- Clamps a rolling diaphragm and a foam filter onto a piston, and centres a sleeve above. Datum: the piston's top face and axis.
- Piston: a pilot 59.9 mm across and 2 mm high; six M6 threads on an 80 mm circle.
- Diaphragm: its rim, 1.2 mm thick, lies in a step 1 mm deep outside 96 mm diameter. Down the piston's skirt it measures 120.2 mm across, and its slack wall must slip past the plate.
- Filter: a foam ring, 60 mm across and 5 mm thick, on the pilot. A 35.8 mm rod slides through its middle and on up through the plate. It must be held down, yet come out from above by hand.
- Sleeve: a 2 mm floor with a 66 mm hole, resting 5 mm above the datum, held by the same six screws.
- At the top of the stroke a fixed ring, 114 mm bore with a 0.5 mm chamfer, stops the plate with up to 700 N.
- 200 a year.

One turned ring can do all the centring, so I make it from thick 6061-T6 tube and drill the six 6.6 mm holes afterwards.

The outside is 120 mm, just under the diaphragm on the skirt, so the slack wall has no edge to catch on. The lower edge is rounded by 2 mm where the rubber turns down. The flat underside meets the piston metal to metal, which fixes the squeeze on the rubber rim at 0.2 mm.

At the stop, 120 mm against the ring's 114 mm leaves a land 2 mm wide after both chamfers. That is about 735 mm², so 700 N gives under 1 MPa.

Inside, a 60 mm bore fits the piston's pilot and holds the foam in 3.5 mm of height. A lip with a 53 mm mouth keeps it down, and soft foam can be pulled through the 8.6 mm gap round the rod. On top, a 65.9 mm pilot, 2 mm high, centres the sleeve.

The part in build123d (millimetres):

```python
"""Clamp plate. Holds diaphragm and filter, and centres the sleeve on the piston; its rim meets the top ring when the lifter hangs empty."""

from math import acos, cos, radians, sin, tan
from build123d import *

CLEAR = {3: 3.4, 4: 4.5, 5: 5.5, 6: 6.6, 8: 9, 12: 13}  # clearance holes
PILOT_PLAY = 0.05
FILTER_D = 60
FILTER_ROOM = 3.5
FILTER_MOUTH = 53
CROWN_PILOT_H = 2
CLAMP_D = 120  # no wider than the diaphragm on the skirt, so that the slack wall slips past it
CLAMP_T, CLAMP_PCD, CLAMP_SCREWS, SLEEVE_PILOT = 5, 80, 6, 66
SLEEVE_T = 2


def ring_of(pcd, count, first=0):
    """Places on a pitch circle."""
    return [(pcd / 2 * cos(radians(first + 360 * k / count)), pcd / 2 * sin(radians(first + 360 * k / count))) for k in range(count)]


CLAMP_HOLES = ring_of(CLAMP_PCD, CLAMP_SCREWS, 180 / CLAMP_SCREWS)


def rad(u, v, size):
    """A corner of an outline, rounded."""
    return u, v, "round", size


def cham(u, v, size=0.5):
    """A corner of an outline, chamfered."""
    return u, v, "chamfer", size


def strokes(corners):
    """A closed outline as lines (start, end) and arcs (start, middle, end)."""
    runs = []
    for k, corner in enumerate(corners):
        here = Vector(*corner[:2])
        back, on = ((Vector(*c[:2]) - here).normalized() for c in (corners[k - 1], corners[(k + 1) % len(corners)]))
        half = acos(max(-1, min(1, back.dot(on)))) / 2
        if len(corner) == 2:
            runs.append([here])
        elif corner[2] == "chamfer":
            runs.append([here + back * corner[3], here + on * corner[3]])
        else:
            leg, sag = corner[3] / tan(half), corner[3] / sin(half) - corner[3]
            runs.append([here + back * leg, here + (back + on).normalized() * sag, here + on * leg])
    found = [s for run, after in zip(runs, runs[1:] + runs[:1]) for s in (run, [run[-1], after[0]])]
    return [[(p.X, p.Y) for p in s] for s in found if (s[0] - s[-1]).length > 1e-6]


def outline(corners, plane=Plane.XZ):
    """The face inside an outline; on Plane.XZ its corners are (radius, height)."""
    edges = [(Edge.make_line if len(s) == 2 else Edge.make_three_point_arc)(*map(plane.from_local_coords, s)) for s in strokes(corners)]
    return Face(Wire(edges))


CLAMP_TOP, FILTER_TOP = CLAMP_T + SLEEVE_T, CROWN_PILOT_H + FILTER_ROOM
CLAMP_PROFILE = [
    cham(FILTER_D / 2, 0), rad(CLAMP_D / 2, 0, 2), cham(CLAMP_D / 2, CLAMP_T), (SLEEVE_PILOT / 2 - PILOT_PLAY, CLAMP_T), cham(SLEEVE_PILOT / 2 - PILOT_PLAY, CLAMP_TOP),
    cham(FILTER_MOUTH / 2, CLAMP_TOP, 0.3), (FILTER_MOUTH / 2, FILTER_TOP), (FILTER_D / 2, FILTER_TOP)]

with BuildPart() as plate:
    revolve(outline(CLAMP_PROFILE), Axis.Z)
    with Locations(*CLAMP_HOLES):
        Hole(CLEAR[6] / 2)

result = plate.part
```
